Between a robot joint's front ring and its motor housing, one piece must hold the output bearing's outer ring and the reducer's fixed gear ring on a common centre. Measured rearward from the bearing's rear face, the bearing (41 mm across) lies at -5 to 0, the front ring (52 mm outside, as is the motor housing) ends at -4 and must touch only the bearing, the motor housing's face is at 2.8 with a 41 mm bore behind it that narrows to 40 mm at 6.1, and the gear ring seats at 7.5 with a 31 mm pilot reaching forward to 5.5 and eight M2.5 screws (35 mm circle, from 22.5°) that reach 3 mm past its face. Six M2.5 screws (45 mm circle, from 0°) pass through and clamp with 8.4 kN, a 33.6 mm retainer turns inside up to 2.0, the gear's torque peaks at 10.5 N m, grease must not leave at the rear joint, and 1,500 a year are wanted.

Two seats set the quality of the gear's mesh: 41 mm for the bearing and 31 mm for the gear ring. Both are bored in one chucking, in 6061-T6 turned from bar and anodised outside the fits.

The bearing rests on a shoulder left by a 37.4 mm bore, which also clears the turning retainer by 1.9 mm all round. After edge breaks the shoulder has about 196 mm², so 8.4 kN presses it with 43 N/mm², well within the alloy. The front face stops at -3.85 mm, which keeps a 0.15 mm gap to the front ring.

Behind the bore a 4 mm flange takes the gear ring's screws in through threads. The 40.9 mm spigot centres nothing. It only carries an O-ring of 1 mm cord in a groove 0.8 mm below the mating bore, a squeeze of 20%.

CAD program (FreeCAD, mm):

```python
"""Bearing housing.

z = 0 is its front face and z points to the rear, so the bearing's rear face lies at z = 3.85.
A name that ends in _S is a station along the joint, on which the bearing's rear face is 13.5.
"""

import math
import FreeCAD as App
import Part
from FreeCAD import Vector

CASE_D = 52
RING_END_S = 9.5
MOTOR_S = 16.3
CLAMP_GAP = 0.15  # behind the front ring, the dark seam, and ahead of the retainer: each bears on its ring of the output bearing alone
SEAM, BREAK, LEAD = 0.15, 0.2, 0.3  # chamfers: at a seam, on a plain edge, as a lead-in
RING_SCREWS = (45, 6, 0)
SPLINE_SCREWS = (35, 8, 22.5)
CLEAR = {1.6: 1.8, 2: 2.2, 2.5: 2.7, 3: 3.2}
RING_SCREW = (2.5, 16)
SPLINE_SCREW = (2.5, 8)
ROLLER_BEARING, ROLLER_S = (30, 41, 5), 8.5  # bore, outside, width
CAP_GAP = 0.1
O_GROOVE_W = 1.4
BAND_BORE, BAND_WALL_S = 37.4, 17
BAND_SPIGOT_D, BAND_SPIGOT_L, BAND_GROOVE_D, BAND_GROOVE_AT = 40.9, 2.9, 39.4, 0.5  # carries the O-ring and centres nothing
SPLINE_S = 21
SPLINE_PILOT_D = 31
BAND_S = RING_END_S + CLAMP_GAP
ROLLER_END_S = ROLLER_S + ROLLER_BEARING[2]


def polar(r, angle):
    return r * math.cos(math.radians(angle)), r * math.sin(math.radians(angle))


def angles(pattern):
    """The angles of an even hole circle."""
    return [pattern[2] + 360 * k / pattern[1] for k in range(pattern[1])]


def spots(pattern):
    return [polar(pattern[0] / 2, a) for a in angles(pattern)]


def holes_at(pattern, d, z, depth):
    """Cylinders on a hole circle, from z upwards."""
    return [Part.makeCylinder(d / 2, depth, Vector(x, y, z)) for x, y in spots(pattern)]


def outline(corners, origin=0):
    """Points (r, z) of a turned section from its corners (diameter, station, chamfer), measured from origin."""
    plain = [Vector(c[0] / 2, c[1] - origin, 0) for c in corners]
    points = []
    for k, (corner, p) in enumerate(zip(corners, plain)):
        ends = (plain[k - 1], plain[(k + 1) % len(plain)])
        points += [p + (q - p).normalize() * corner[2] for q in ends] if len(corner) > 2 else [p]
    return [(round(p.x, 4), round(p.y, 4)) for p in points]


def section(points):
    """The half section that is revolved about z."""
    corners = [Vector(r, 0, z) for r, z in points]
    return Part.Face(Part.makePolygon(corners + corners[:1]))


BAND_SECTION = outline([
    (ROLLER_BEARING[1], BAND_S, LEAD), (CASE_D, BAND_S, CAP_GAP), (CASE_D, MOTOR_S, SEAM), (BAND_SPIGOT_D, MOTOR_S),
    (BAND_SPIGOT_D, MOTOR_S + BAND_GROOVE_AT), (BAND_GROOVE_D, MOTOR_S + BAND_GROOVE_AT), (BAND_GROOVE_D, MOTOR_S + BAND_GROOVE_AT + O_GROOVE_W),
    (BAND_SPIGOT_D, MOTOR_S + BAND_GROOVE_AT + O_GROOVE_W), (BAND_SPIGOT_D, MOTOR_S + BAND_SPIGOT_L, LEAD),
    (BAND_GROOVE_D, MOTOR_S + BAND_SPIGOT_L), (BAND_GROOVE_D, SPLINE_S, BREAK),
    (SPLINE_PILOT_D, SPLINE_S, BREAK), (SPLINE_PILOT_D, BAND_WALL_S), (BAND_BORE, BAND_WALL_S), (BAND_BORE, ROLLER_END_S), (ROLLER_BEARING[1], ROLLER_END_S)], BAND_S)

band = section(BAND_SECTION).revolve(Vector(0, 0, 0), Vector(0, 0, 1), 360)
band = band.cut(holes_at(RING_SCREWS, CLEAR[RING_SCREW[0]], -1, SPLINE_S - BAND_S + 2))
band = band.cut(holes_at(SPLINE_SCREWS, SPLINE_SCREW[0], BAND_WALL_S - BAND_S, SPLINE_S - BAND_WALL_S))

result = band
Part.show(result)
```
